- Links a sack gripper's tine bar to one of the jaw's two pivots. The other pivot's arm takes the drive's turning moment; this one only carries.
- Datum: the pivot axis, jaw closed; x outward, z up.
- At the pivot: a stainless boss, 35 mm in diameter, whose 38 mm shoulder stops against the arm's inner face. From that face there are 30 mm to the next frame leg.
- Tine bar: stainless tube 30 wide and 50 high, corner radius 4, its middle at x 87, z -117.
- A 22 mm tie tube between the arms crosses at x 63, z -42.5.
- Load: 365 N down at the bar, a million times a year.
- Cement dust. 24 a year.

Boss, bar and tube are all stainless, so a 304 plate can be welded to them without plating. Laser cutting gives the cranked outline and both holes at once, each 0.3 mm over size for welding.

At 10 mm thick the arm leaves 20 mm to the frame leg. The moment at the bar is 365 N x 87 mm = 32 N m. Even across the tie tube's hole, a 41 mm wide arm sees under 15 MPa. The width is there for the hole, with 9 mm left on each side of it. Round the boss the radius is 30, a rim of 12 mm.

The end is notched to sit on the bar's top and run down its outer side in a 12 mm strip. So the weld holds two faces of the tube at right angles, and the notch also places the bar. A 35 mm radius rounds the outer knee.

The part in OpenSCAD (millimetres):

```openscad
// Jaw arm, drawn flat about the pivot axis: y here is the datum's z, and the thickness runs along z.

$fn = 180;
eps = 0.01;

WELD_PLAY = 0.3;  // of a cut hole round what is welded into it
JAW_SWING = 34;
BAR_W = 30;
BAR_H = 50;
BAR_R = 4;
BAR_X = 87;
BAR_Z = -117;
ARM_T = 10;
ARM_W = 41;
ARM_BOSS_R = 30;
ARM_BACK = 12;
ARM_KNEE_R = 35;
TIE_D = 22;
TIE_AT = 76;
BOSS_D = 35;

function polar(r, angle) = r * [cos(angle), sin(angle)];

function unit(v) = v / norm(v);

// The arc of radius r that rounds corner p between its neighbours a and b.
function corner_arc(a, p, b, r) =
    let (
        u = unit(a - p),
        v = unit(b - p),
        half = acos(u * v) / 2,
        centre = p + unit(u + v) * r / sin(half),
        start = p + u * r / tan(half) - centre,
        first = atan2(start[1], start[0]),
        turn = sign(cross(-u, v)) * (180 - 2 * half),
        n = ceil(abs(turn) / 360 * $fn)
    )
    [for (i = [0:n]) centre + polar(r, first + turn * i / n)];

// A face through corners [point, radius].
module rounded(corners) {
    n = len(corners);
    polygon([
        for (i = [0:n - 1])
            let (p = corners[i][0], r = corners[i][1])
            each r > 0
                ? corner_arc(corners[(i + n - 1) % n][0], p, corners[(i + 1) % n][0], r)
                : [p]
    ]);
}

TIE_CENTRE = polar(TIE_AT, -JAW_SWING);

// The arm lies level when the jaw is open, and is notched for the top and the back of the bar.
module jaw_arm_blank() {
    inside = BAR_X - BAR_W / 2;
    outside = BAR_X + BAR_W / 2;
    top = BAR_Z + BAR_H / 2;
    bottom = BAR_Z - BAR_H / 2 + BAR_R;
    back = outside + ARM_BACK;
    slope = -tan(JAW_SWING);
    rise = ARM_W / 2 / cos(JAW_SWING);

    difference() {
        // fillets of 5 between the arm and its boss
        offset(r = -5) offset(delta = 5) {
            rounded([
                [polar(ARM_W / 2, -90 - JAW_SWING), 0],
                [[inside, inside * slope - rise], 12],
                [[inside, bottom], 0],
                [[back, bottom], 5],
                [[back, back * slope + rise], ARM_KNEE_R],
                [polar(ARM_W / 2, 90 - JAW_SWING), 0]
            ]);
            circle(ARM_BOSS_R);
        }

        // notch for the bar
        translate([inside - eps, bottom - eps])
            square([BAR_W + eps, top - bottom + eps]);

        circle(d = BOSS_D + WELD_PLAY);
        translate(TIE_CENTRE)
            circle(d = TIE_D + WELD_PLAY);
    }
}

linear_extrude(ARM_T)
    jaw_arm_blank();
```
